- Function: the dark face of a robot, behind which the electronics disappear and in which two lit eyes sit.
- Datum: the face's centre.
- Frame in front: a white ring with an elliptical opening of 362 x 108, to whose flat back the part is bonded. The ring is 13 mm wide at its narrowest.
- Eyes: two square panes, 64 x 64 and 2 mm thick, 81 to each side and 4 above the centre. They must lie flush in the face, and each is shifted a little to line up with its lights before it is bonded.
- Behind each eye: a light plate 72 x 72, bonded to the back of this part.
- Indoors, wiped with detergent; no load but a finger.
- 200 a year.

A flat dark sheet with two openings is a laser job: no tool, and the cut edge of acrylic comes out clean. The heat leaves that edge under stress, though, and adhesive or cleaner can craze it, so the cut sheet is annealed at about 80 °C for two hours and cooled slowly before anything is bonded to it. I take smoked acrylic, which hides what lies behind it, in the panes' own thickness of 2 mm, so that they end up flush.

The outline is an ellipse of 372 x 118, 5 mm larger than the frame's opening at the ends of both axes, and 4.2 at the least between them. That is the bonding strip, and it stays within the ring's narrowest 13 mm.

The eye openings are 65 x 65, which leaves a seam of 0.5 round each pane for lining it up. Their corners have a radius of 2. The light plates of 72 lap 3.5 behind each edge, enough to bond them and to carry the panes.

At the outer top corner of each eye about 10 mm of sheet remains up to the outline. That is the weakest place until the part is bonded to the frame, so it is handled by the middle, where 97 mm stand between the eyes.

The model, in CadQuery:

```python
"""Visor."""

import cadquery as cq

SIDES = (1, -1)  # left, right
HEAD_Z = 1004
VISOR_W = 362
VISOR_H = 108
VISOR_T = 2
VISOR_LAP = 5
EYE_X = 81
EYE_Z = 1008
EYE_SQUARE, EYE_SEAM = 64, 0.5  # each eye has a square window of its own in the visor
EYES = [(s * EYE_X, EYE_Z - HEAD_Z) for s in SIDES]

windows = (
    cq.Workplane("XY")
    .pushPoints(EYES)
    .rect(EYE_SQUARE + 2 * EYE_SEAM, EYE_SQUARE + 2 * EYE_SEAM)
    .extrude(VISOR_T)
    .edges("|Z")
    .fillet(2)
)

visor = (
    cq.Workplane("XY")
    .ellipse(VISOR_W / 2 + VISOR_LAP, VISOR_H / 2 + VISOR_LAP)
    .extrude(VISOR_T)
    .cut(windows)
)

result = visor
```
